Last wheel in the drive that turns a glass lifter's beam, 60 a year.

1. Its pinion has 17 hardened teeth of module 3, 20 degrees, 24 mm wide, at a centre distance of 180 mm.
2. It seats on a spindle, 59.96 mm in diameter and 20 long, against a 120 mm flange. A fixed plate stands 26 mm from the flange's face, and a fixed hub, 96 mm across, 22 mm from it.
3. Four M10 screws come through the flange on a 100 mm circle, at 26, 154, 206 and 334 degrees, and end 16 mm past its face. Two 8 mm dowels lie on the same circle at 0 and 180 degrees.
4. Torque is 600 Nm, at 1.65 rpm, in both directions.
5. Part of the rim runs in the open beside the operator. No finger may get through the wheel.
6. It gets rain and little grease.

The centre distance fixes the size: 2 x 180/3 = 120 teeth in all, so this wheel has 103. At 600 Nm the tooth force is 600/0.1545 = 3.9 kN. Over a 20 mm face that bends the tooth root at about 145 MPa.

I use 42CrMo4. A laser-cut blank is milled, hobbed on its bore, and induction hardened at the teeth only, so the threads stay soft. The bore is then ground true to the teeth.

Against the rain the finished wheel is zinc plated, 8 microns thick. That takes 0.016 mm of the 0.04 mm play on the seat. It is baked straight afterwards, below the heat at which the teeth were tempered, to drive out hydrogen that would make them brittle. The zinc wears off the flanks, and there only grease keeps rust away.

The wheel is 20 mm thick, as long as its seat, and leaves 6 mm to the fixed plate and 2 mm to the hub. Between a 128 mm boss and the rim at 256 mm I thin it to a 5 mm web. Spokes would save more weight but let a finger through, so the web stays closed.

The M10 threads are in the boss itself, so no nuts are needed near the fixed plate. Six 6.6 mm holes in the rim hold the blank on mill and hobber.

The model, in CadQuery:

```python
"""Gear."""

import math
import cadquery as cq

MODULE = 3
GEAR_TEETH = 103
BACKLASH = 0.15
GEAR_T = 20
GEAR_BORE = 60
FLANGE_PCD = 100
FLANGE_BOLTS = (26, 154, 206, 334)
FLANGE_DOWELS = (0, 180)
DOWEL_D = 8


def polar(r, angle):
    return r * math.cos(math.radians(angle)), r * math.sin(math.radians(angle))


def circle_of(pcd, count, start=0):
    return [polar(pcd / 2, start + 360 * k / count) for k in range(count)]


def spur_teeth(teeth, width):
    """An involute wheel, pressure angle 20 degrees, with a tooth on +x."""
    pitch = MODULE * teeth / 2
    base, tip, root = pitch * math.cos(math.radians(20)), pitch + MODULE, pitch - 1.25 * MODULE
    involute = lambda r: math.tan(math.acos(base / r)) - math.acos(base / r)
    half = lambda r: math.degrees((math.pi * MODULE / 2 - BACKLASH) / (2 * pitch) + involute(pitch) - involute(r))
    radii = [root + (tip - root) * share for share in (0, 0.15, 0.4, 0.7, 1)]
    step = 360 / teeth
    wheel = cq.Workplane("XY").moveTo(*polar(root, -half(root)))
    for k in range(teeth):
        middle = 360 * k / teeth
        rising = [polar(r, middle - half(r)) for r in radii]
        falling = [polar(r, middle + half(r)) for r in reversed(radii)]
        wheel = (
            wheel.spline(rising[1:], includeCurrent=True)
            .threePointArc(polar(tip, middle), falling[0])
            .spline(falling[1:], includeCurrent=True)
            .threePointArc(polar(root, middle + step / 2), polar(root, middle + step - half(root)))
        )
    return wheel.close().extrude(width)


BOLT_SPOTS, DOWEL_SPOTS = ([polar(FLANGE_PCD / 2, angle) for angle in angles] for angles in (FLANGE_BOLTS, FLANGE_DOWELS))
GEAR_BOSS, GEAR_RIM, GEAR_WEB = 128, 256, 5  # the web is thinned from behind and stays closed, so that no finger gets through it
GEAR_CLAMP, GEAR_CLAMPS = 6.6, circle_of(272, 6)  # hold the blank on mill and hobber

web_recess = cq.Workplane("XY").circle(GEAR_RIM / 2).circle(GEAR_BOSS / 2).extrude(GEAR_T - GEAR_WEB)

gear = (
    spur_teeth(GEAR_TEETH, GEAR_T)
    .cut(cq.Workplane("XY").circle(GEAR_BORE / 2).extrude(GEAR_T))
    .cut(web_recess)
    .cut(cq.Workplane("XY").pushPoints(GEAR_CLAMPS).circle(GEAR_CLAMP / 2).extrude(GEAR_T))
    .cut(cq.Workplane("XY").pushPoints(BOLT_SPOTS).circle(10 / 2).extrude(GEAR_T))
    .cut(cq.Workplane("XY").pushPoints(DOWEL_SPOTS).circle(DOWEL_D / 2).extrude(GEAR_T))
)

result = gear
```
